- What it protects: a satellite receiver on top of a drone, from rain and knocks. The signal must come through from above.
- Datum: top face of the receiver's board, a 60 mm disc, at its centre. A patch antenna at its centre, 30 mm square with its sides along and across the drone, rises 7 mm.
- Three posts carry the board from below. Their 3.4 mm holes lie on a 48 mm circle, one of them straight to the rear, and are open to a screwdriver from beneath. The board has a 3.2 mm hole over each. The board must be held down there.
- The drone's cover lies below: a flat deck 30.6 mm under the datum, whose edge drops 1 mm over its last 2.5 mm. From 8 mm ahead of the centre it falls 6 mm for every 10 mm forward, and from 36 mm to either side it falls at about 45 degrees.
- Nothing may rise more than 24 mm above the datum.
- Outdoors, in sun and rain; 200 a year.

The signal has to pass the wall, so the plastic is unfilled, and it stands in the sun, so I take ASA. It is injection-moulded with a 1.6 mm wall.

The shape is a cone, 82 mm across at the top and 101 mm at its lowest edge. That clears the 60 mm board all round and gives the mould ample draft. The roof's outside is 14.4 mm above the board, which leaves 5.8 mm of air over the antenna.

Three bosses hang 12.8 mm from the roof and end on the board. Thread-forming screws from below pull them down, so the same three screws hold housing and receiver, and no hole faces the rain. The skirt is cut to the cover's deck and slopes with a gap of 0.6 mm, measured upright, and hides the posts. It must not rest on the cover, or it lifts the bosses off the board, and that sets the gap: the front edge lies 56 mm below the bosses' feet, and over that height housing and cover can each be out by about 0.2 mm, 0.4 mm together. A gap of 0.25 mm would be 0.15 mm too small for that; 0.6 mm leaves 0.2 mm. The top edge has a 7 mm radius.

The model, in CadQuery:

```python
"""Antenna housing. z = 0 at the feet of its three bosses, which clamp the receiver. Its skirt follows the cover."""

import math
import cadquery as cq

ARM_Z = 345                         # height of the arm tubes' axes
PLATE = 2
ROOT_HIGH = 13
UPPER_Z = ARM_Z + ROOT_HIGH         # underside of the upper frame plate
RIM_Z = UPPER_Z + PLATE             # rim of the tub
GASKET_GAP = 1.4
COVER_Z = RIM_Z + GASKET_GAP
COVER_ROWS = [
    (COVER_Z + 1.2, (48, 163), (70, 104), (104, 70), 112),
    (368, (46, 153), (67, 100), (98, 67), 107),
    (374, (43.5, 143), (63, 95), (89, 63), 98),
    (380, (41, 133), (58, 90), (77, 59), 85),
    (386, (39, 123), (54, 85), (69, 55), 76),
    (392, (37, 113), (50, 79), (62, 52), 69),
    (398, (35, 103), (46, 73), (56, 48), 63),
    (404, (33, 93), (42, 67), (50, 45), 57),
]
DRAFT = 0.7                         # of the bosses and their cores, in degrees
DECK_Z = 405
SHELL_R, SHELL_WALL = 10, 1.6
HOUSING_Y, HOUSING_Z, HOUSING_TOP = -85, 377, 450
HOUSING_R, HOUSING_TOP_R, HOUSING_EDGE = 50.5, 41, 7
MAST_R = 24
MAST_Z = 434
RECEIVER_TOP = MAST_Z + 1.6


def all_round(quarter):
    """A plan that is symmetric both ways, from the corners of its quarter at +x, -y."""
    half = quarter + [(x, -y) for x, y in reversed(quarter) if y]
    return half + [(-x, y) for x, y in reversed(half)]


def shell_plan(row, inset=0, z=0):
    """The shell's outline at one row, drawn in by inset."""
    points = all_round([(x, -y) for x, y in row[1:4]] + [(row[4], 0)])
    drawn = []
    for a, b, c in zip(points[-1:] + points, points, points[1:] + points[:1]):
        u = (cq.Vector(*b) - cq.Vector(*a)).normalized()
        v = (cq.Vector(*c) - cq.Vector(*b)).normalized()
        shift = cq.Vector(-u.y - v.y, u.x + v.x) * (inset / (1 + u.dot(v)))
        drawn.append(cq.Vector(b[0] + shift.x, b[1] + shift.y, z))
    wire = cq.Wire.makePolygon(drawn, close=True)
    return wire.fillet2D(SHELL_R - inset, wire.Vertices())


def screw_boss(length):
    """Stands on its mouth; cored for a thread-forming screw 2.9."""
    draft = length * math.tan(math.radians(DRAFT))
    return (
        cq.Workplane("XZ")
        .polyline([(1.2, 0), (3, 0), (3 + draft, length), (1.2 - draft, length)])
        .close()
        .revolve(360, (0, 0, 0), (0, 1, 0))
    )


def cover_skin():
    top = COVER_ROWS[-1]
    skin = cq.Solid.makeLoft([shell_plan(row, 0, row[0] - COVER_Z) for row in COVER_ROWS])
    deck = cq.Solid.makeLoft(
        [shell_plan(top, 0, top[0] - COVER_Z), shell_plan(top, 2.5, DECK_Z - COVER_Z)], True
    )
    return cq.Workplane(obj=skin).union(cq.Workplane(obj=deck))


def housing_cone(wall=0):
    low, top = HOUSING_Z - RECEIVER_TOP, HOUSING_TOP - wall - RECEIVER_TOP
    return (
        cq.Workplane("XZ")
        .polyline([(0, low), (HOUSING_R - wall, low), (HOUSING_TOP_R - 0.87 * wall, top), (0, top)])
        .close()
        .revolve(360, (0, 0, 0), (0, 1, 0))
        .faces(">Z")
        .edges()
        .fillet(HOUSING_EDGE - wall)
    )


boss = screw_boss(HOUSING_TOP - SHELL_WALL - RECEIVER_TOP).val()
bosses = (
    cq.Workplane("XY")
    .polarArray(MAST_R, 90, 360, 3)
    .eachpoint(lambda loc: boss.moved(loc))
)

result = (
    housing_cone()
    .cut(housing_cone(SHELL_WALL))
    # the skirt's gap, upright: it must never rest on the cover
    .cut(cover_skin().translate((0, -HOUSING_Y, COVER_Z - RECEIVER_TOP + 0.6)))
    .union(bosses)
)
```
